- The friction ring of a spring-applied holding brake in a servo motor.
- It is carried by a steel disc on the shaft: 50 mm across and 2.5 mm thick, with six rounded notches 1.5 mm deep in its rim.
- On one side lies a fixed plate, on the other a sliding armature, both nickel plated. With the brake open they are 5.2 mm apart, and 0.2 mm of that must remain as running gap.
- Three posts, 6.5 mm across, stand round it at radius 30.5 mm.
- Springs press with 183 N. The brake must hold 2.4 N m, with reserve for changes in friction.
- Up to 4500 r/min with the brake open; dry and warm.
- 20,000 a year.

Torque grows with radius, so the ring goes as far out as the posts allow. They leave 54.5 mm; the ring is 54 mm across with a 44 mm eye. At a mean radius of 24.5 mm and a friction of 0.4, two faces hold 2 × 0.4 × 183 × 0.0245 = 3.6 N m. The 2.4 N m still holds at a friction of 0.27. The pressure is only 0.24 MPa.

I use a bakelite friction compound, hot-pressed round the disc's rim. It fills the six notches, so the torque does not rest on a bond alone, and it grips both faces of the rim over 3 mm.

The gap is small, so thickness matters most. Both faces are cut after pressing, to 5 mm in all. That leaves the 0.2 mm gap whatever the disc's own thickness, with 1.25 mm of lining over each side of the steel.

The part in OpenSCAD (millimetres):

```openscad
// Brake lining. Hot-pressed round the core's rim. Both faces are then finished
// to one thickness, so that neither the core's nor a bond's counts in the gap.

$fn = 96;

disc_d = 50;
disc_t = 2.5;
disc_notch_r = 2;
lining_d = 54;
lining_eye_d = 44;
lining_t = 5;
hub_square = 28;
hub_play = 0.12;
square_r = 3;

stock = 0;

eps = 0.01;

module ring(outer, inner, length) {
    difference() {
        cylinder(d = outer, h = length);
        translate([0, 0, -eps])
            cylinder(d = inner, h = length + 2 * eps);
    }
}

// The steel core; six notches in its rim key the lining. The corners of its
// square hole clear the hub, which bears on the flats.
module disc_core(side = hub_square + hub_play) {
    linear_extrude(disc_t)
        difference() {
            circle(d = disc_d);
            for (a = [0 : 60 : 300])
                rotate(a)
                    translate([disc_d / 2 + 1, 0])
                        circle(r = disc_notch_r + 0.5);
            rotate(45)
                offset(r = square_r)
                    square(side - 2 * square_r, center = true);
        }
}

difference() {
    translate([0, 0, -stock])
        ring(lining_d, lining_eye_d, lining_t + 2 * stock);
    translate([0, 0, (lining_t - disc_t) / 2])
        disc_core();
}
```
